Side plate of an upright fork that carries a lifting arm; two per machine, 300 a year, the same piece on both sides.

- Datum: the upper shaft's axis. A second shaft lies 230 mm straight below. Both are 25 mm ground shafts, held still in the plate.
- The plate stands on a steel floor, 146 mm wide, whose top is 451 mm below the datum. It can be welded there.
- Loads on each plate: up to 7 kN on the lower shaft, mostly down; up to 4.5 kN on the upper, mostly up; and 1 kN m of bending in the plate's plane.
- A brake behind the plate is set with a socket about 34 mm across, 402 mm below the datum and 10 mm to the rear.
- A sheet cover hides the outer face. Dusty hall. Mass high on the machine is unwelcome.

All the loads lie in the plate's plane, so I use a flat laser-cut profile of 12.7 mm S235, welded to the floor. The two 25 mm holes need a shaft fit and are reamed; the paint is masked there. Pressure under the lower shaft is 7,000 / (25 × 12.7) = 22 MPa.

The outline is as wide as the floor, 146 mm, with straight sides and a 73 mm radius round the upper shaft. That also gives the cover a simple edge to follow.

Between the shafts a 140 × 64 mm slot takes out metal near the middle, where it adds little to the bending strength. It leaves 41 mm on each side and 32 mm to each shaft hole. 1 kN m gives about 24 MPa there. A 40 mm hole lets the socket through to the brake, and the cover hides both openings.

CAD program (CadQuery, mm):

```python
"""Fork cheek, drawn lying flat. The origin is on the upper shaft's axis; on the machine x points up and y to the rear."""

import cadquery as cq

T13 = 12.7
T19 = 19.05
LIFT_CALIPER_BACK = -49
LIFT_BRAKE_X = 10
KEY_HOLE = 40
FLOOR_Z = 2100
SHOULDER_Z, LINK_RISE = 2570, 230
CHEEK_R = 73
CHEEK_WINDOW = (140, 64)  # between the pivots, under the cover
LIFT_BRAKE_Z = FLOOR_Z + T19 - LIFT_CALIPER_BACK
SHAFT_D = 25


low = FLOOR_Z + T19 - SHOULDER_Z
cheek = (
    cq.Workplane("XY")
    .moveTo(low, -CHEEK_R)
    .lineTo(0, -CHEEK_R)
    .threePointArc((CHEEK_R, 0), (0, CHEEK_R))
    .lineTo(low, CHEEK_R)
    .close()
    .extrude(T13)
)
shafts = cq.Workplane("XY").pushPoints([(0, 0), (-LINK_RISE, 0)]).circle(SHAFT_D / 2).extrude(T13)
window = cq.Workplane("XY").center(-LINK_RISE / 2, 0).slot2D(*CHEEK_WINDOW).extrude(T13)
# under the cover, for key and socket on the lift brake's set pad
key_hole = (
    cq.Workplane("XY")
    .center(LIFT_BRAKE_Z - SHOULDER_Z, LIFT_BRAKE_X)
    .circle(KEY_HOLE / 2)
    .extrude(T13)
)

result = cheek.cut(shafts).cut(window).cut(key_hole)
```
